The last gear of an RC servo carries the horn, turns the position sensor and meets the end stops, at up to 0.37 N·m in either direction. Heights are from the servo's bottom: a fixed 5 mm post ends at 29 mm, and a bush bored 6.06 mm spans 34.45 to 36.7 mm, with an O-ring for a 6 mm shaft above it; post and bore have these sizes at their tops and widen downward by 0.5 degrees a side. A 12-tooth nylon pinion (module 0.5, 25 degrees, shift +0.3) stands 11.25 mm away between 26.6 and 31.45 mm, and must be geared down 2.75 times in a space 17.5 mm wide. The pinion's own wheel sits on top of it, up to 34.25 mm, and reaches 7.6 mm from its axis. The sensor's 3 mm shaft, with flats 1.8 mm apart, one facing the stop tab, rises through the post to 33.4 mm. Stop blocks hang down to 31.5 mm, from 4.7 mm radius outward, and allow a 22 degree wide tab 100 degrees each way. Horns fit a 25-tooth spline, 5.9 mm across, with its tip at 43.2 mm, and a 2.6 x 6 mm screw; the link pulls with 30 N at 48.5 mm. Yearly need: 300,000.

Wheel, shaft, spline and stop tab are one acetal moulding, so no joint has to carry the torque. Acetal also runs well on the nylon pinion.

The ratio gives 33 teeth, 17.2 mm over the tips. The wheel is 5 mm high and meets the pinion over 4.5 mm, which carries 0.37/0.00825 = 45 N. It is cored from above to a 1.7 mm web, to keep the rim from sinking.

At the spline's 5.4 mm root, less the screw's pilot, the torque gives about 12 MPa in shear. The link's pull bends the shaft with about 18 MPa, at the spline's foot as in the bush.

The bore runs on the post with 0.06 mm of play. Above it, the slot for the sensor starts 1.85 mm wide and narrows with its draft, so that it closes on the 1.8 mm flats and takes up the lash. The tab rises to 34 mm and overlaps the blocks by 2.5 mm.

CAD program (CadQuery, mm):

```python
"""Output gear."""

import math
import cadquery as cq

DRAFT = 0.5
DIMPLE_DEPTH = 0.3
LEAD_IN = 0.3
INNER_R = 0.4
# broad-footed teeth, to bear the stall torque; the play in the bearings adds 0.02 to 0.04 to the backlash
OUTPUT_STAGE = (0.5, 12, 33, 0.3, 25, 0.05)
OUTPUT_CENTRES = 11.25  # centre distance of this gear's stage
OUTPUT_Z = (26.1, 31.1, 34.35)  # the two faces of the wheel, shoulder
GREASE_GAP = 0.05
OUTPUT_WEB_T = 1.7
OUTPUT_RIM_D = 12.2
OUTPUT_HUB_D = 7.2
OUTPUT_NECK_D = 6.85
GEAR_GATE_R, GEAR_GATE_D, GEAR_DIMPLE_D = 4.8, 0.7, 1.7  # three pin gates in a ring
TAB_ANGLE, TAB_R, TAB_Z = 22, 7.2, 34
STOP_Z = 31.5
BEARING_PLAY = 0.06
JOURNAL_D = 5
JOURNAL_Z = (25.9, 29)
BUSH_TOP_Z = 36.7
SHAFT_D, SPLINE_TEETH, SPLINE_D, SPLINE_ROOT_D, SPLINE_Z = 6, 25, 5.9, 5.4, (39.5, 43.2)
SPLINE_EDGE = 0.7
HORN_PILOT_D, HORN_PILOT_DEPTH = 2, 6.5
POT_SHAFT_D = 3
POT_FLATS = 1.8
POT_SLOT_Z = 34.9
POT_SLOT_PLAY = (0.05, 0.24)  # across the flats and along them, at the mouth; the slot's draft closes on the flats and takes up the lash


def tan(degrees):
    return math.tan(math.radians(degrees))


def polar(radius, degrees):
    return radius * math.cos(math.radians(degrees)), radius * math.sin(math.radians(degrees))


def involute(degrees):
    return tan(degrees) - math.radians(degrees)


def toothed(plane, module, count, shift, pressure_angle, backlash=0, phase=0):
    """Involute gear outline with round roots; a tooth points along the phase angle."""
    pitch_r = module * count / 2
    base_r = pitch_r * math.cos(math.radians(pressure_angle))
    tip_r, root_r = pitch_r + module * (1 + shift), pitch_r - module * (1.25 - shift)
    foot_r = root_r + module / 4
    flank_r = (foot_r + tip_r) / 2

    def half_tooth(radius):
        thickness = math.pi / 2 + 2 * shift * tan(pressure_angle) - backlash / module
        return math.degrees(thickness / count + involute(pressure_angle) - involute(math.degrees(math.acos(min(base_r / radius, 1)))))

    step = 360 / count
    foot, flank, tip = half_tooth(foot_r), half_tooth(flank_r), half_tooth(tip_r)
    outline = plane.moveTo(*polar(foot_r, phase - foot))
    for k in range(count):
        middle = phase + k * step
        outline = (
            outline
            .threePointArc(polar(flank_r, middle - flank), polar(tip_r, middle - tip))
            .threePointArc(polar(tip_r, middle), polar(tip_r, middle + tip))
            .threePointArc(polar(flank_r, middle + flank), polar(foot_r, middle + foot))
            .threePointArc(polar(root_r, middle + step / 2), polar(foot_r, middle + step - foot))
        )
    return outline.close()


def wheel_outline(plane):
    """The wheel takes the profile shift that closes the mesh at the stage's centres."""
    module, small, count, shift, pressure_angle, backlash = OUTPUT_STAGE
    half_sum = (small + count) / 2
    working_angle = math.degrees(math.acos(module * half_sum * math.cos(math.radians(pressure_angle)) / OUTPUT_CENTRES))
    both_shifts = half_sum * (involute(working_angle) - involute(pressure_angle)) / tan(pressure_angle)
    return toothed(plane, module, count, both_shifts - shift, pressure_angle, backlash, 180 / count)


def polygon_face(*points):
    return cq.Face.makeFromWires(cq.Wire.makePolygon(points, close=True))


def drafted_spline(start_z, end_z):
    """The spline's flat-sided teeth, every side leaning inward by the draft angle."""
    step = 360 / SPLINE_TEETH
    tooth = [(SPLINE_ROOT_D, -0.4), (SPLINE_D, -0.15), (SPLINE_D, 0.15), (SPLINE_ROOT_D, 0.4)]
    lower = [cq.Vector(*polar(d / 2, (k + at) * step), start_z) for k in range(SPLINE_TEETH) for d, at in tooth]
    up, lean = cq.Vector(0, 0, 1), (end_z - start_z) * tan(DRAFT)
    upper = []
    for i, point in enumerate(lower):
        inward = up.cross(point - lower[i - 1]).normalized()
        next_inward = up.cross(lower[(i + 1) % len(lower)] - point).normalized()
        mitre = (inward + next_inward) * (lean / (1 + inward.dot(next_inward)))
        upper.append(point + mitre + up * (end_z - start_z))
    sides = [polygon_face(lower[i - 1], lower[i], upper[i], upper[i - 1]) for i in range(len(lower))]
    shell = cq.Shell.makeShell([polygon_face(*lower), polygon_face(*upper), *sides])
    return cq.Workplane(obj=cq.Solid.makeSolid(shell))


def turned(*points, x=0, y=0):
    """A solid of revolution about an upright axis at x, y, from (radius, z) points."""
    return cq.Workplane("XZ", origin=(x, y, 0)).polyline(points).close().revolve(360, (0, 0, 0), (0, 1, 0))


def socket(d, mouth_z, end_z, lead=LEAD_IN):
    """A cored hole with a lead-in at its mouth; d is its size at the far end."""
    way = math.copysign(1, end_z - mouth_z)
    mouth_r = d / 2 + (abs(end_z - mouth_z) - lead) * tan(DRAFT)
    return turned((0, mouth_z), (mouth_r + lead, mouth_z), (mouth_r, mouth_z + way * lead), (d / 2, end_z), (0, end_z))


def web_recess(hub_r, rim_r, floor, top):
    """Cores a wheel out between hub and rim."""
    lean = (top - floor) * tan(3)
    recess = turned((hub_r + lean, floor), (rim_r - lean, floor), (rim_r, top), (hub_r, top))
    return recess.faces("<Z").edges().fillet(INNER_R)


def gate_dimple(face_z, x, y):
    """A dimple in a face that looks down; the gate breaks off in it, below the face."""
    pip_r, rim_r, floor, pip_z = GEAR_GATE_D / 2, GEAR_DIMPLE_D / 2, face_z + DIMPLE_DEPTH, face_z + 0.1
    section = [(0, face_z), (rim_r, face_z), (rim_r - 0.15, floor), (pip_r + 0.1, floor), (pip_r, pip_z), (0, pip_z)]
    return turned(*section, x=x, y=y)


def pot_slot(play, round_play, start_z, end_z, angle=DRAFT):
    """A slot for the potentiometer's flats that narrows from start_z toward end_z."""
    lean = (end_z - start_z) * tan(angle)
    r, flat = (POT_SHAFT_D + round_play) / 2, (POT_FLATS + play) / 2
    flats = (
        cq.Workplane("XZ")
        .polyline([(-flat, start_z), (flat, start_z), (flat - lean, end_z), (lean - flat, end_z)])
        .close()
        .extrude(POT_SHAFT_D, both=True)
    )
    return turned((0, start_z), (r, start_z), (r - lean, end_z), (0, end_z)).intersect(flats)


def shaft_radius(z):
    """The output shaft has its nominal size at the seal."""
    return SHAFT_D / 2 + (BUSH_TOP_Z - z) * tan(DRAFT)


def make_output_gear():
    bottom, top, shoulder = OUTPUT_Z
    web_top, hub_r, neck_r, rim_r, shaft_r = bottom + OUTPUT_WEB_T, OUTPUT_HUB_D / 2, OUTPUT_NECK_D / 2, OUTPUT_RIM_D / 2, SHAFT_D / 2
    seat_z, (spline_z, tip_z) = JOURNAL_Z[1] + GREASE_GAP, SPLINE_Z

    # spline with a rounded end
    blank = (
        cq.Workplane("XY", origin=(0, 0, spline_z))
        .circle(shaft_r)
        .extrude(tip_z - spline_z)
        .faces(">Z")
        .edges()
        .fillet(SPLINE_EDGE)
    )
    spline = drafted_spline(spline_z, tip_z).intersect(blank)

    # wheel, cored from above, with hub and journal
    wheel = wheel_outline(cq.Workplane("XY", origin=(0, 0, bottom))).extrude(top - bottom)
    shaft = turned((0, top), (neck_r + 0.04, top), (neck_r, shoulder), (shaft_radius(shoulder), shoulder),
                   (shaft_radius(spline_z - 0.2), spline_z - 0.2), (SPLINE_D / 2 + 0.01, spline_z), (0, spline_z))
    gear = wheel.union(shaft).union(spline).cut(web_recess(hub_r, rim_r, web_top, top))

    # stop tab
    spread = (STOP_Z - web_top) * tan(DRAFT)
    corners = []
    for r, side in ((shaft_r, -1), (TAB_R, -1), (TAB_R, 1), (shaft_r, 1)):
        x, y = polar(r, 180 + side * TAB_ANGLE / 2)
        corners.append((x, y - side * spread))
    tab = cq.Workplane("XY", origin=(0, 0, web_top)).polyline(corners).close().extrude(TAB_Z - web_top, taper=DRAFT)
    gear = gear.union(tab)

    # bearing bore and the slot for the potentiometer's flats
    gear = (
        gear
        .cut(socket(JOURNAL_D + BEARING_PLAY, bottom, seat_z, lead=0.2))
        .cut(pot_slot(*POT_SLOT_PLAY, seat_z, POT_SLOT_Z))
        .cut(pot_slot(0.4, 0.6, seat_z, seat_z + 0.4, 30))
    )
    for angle in (0, 120, 240):
        gear = gear.cut(gate_dimple(bottom, *polar(GEAR_GATE_R, angle)))

    # pilot for the horn screw
    return gear.cut(socket(HORN_PILOT_D, tip_z, tip_z - HORN_PILOT_DEPTH, lead=0.1))


result = make_output_gear()
```
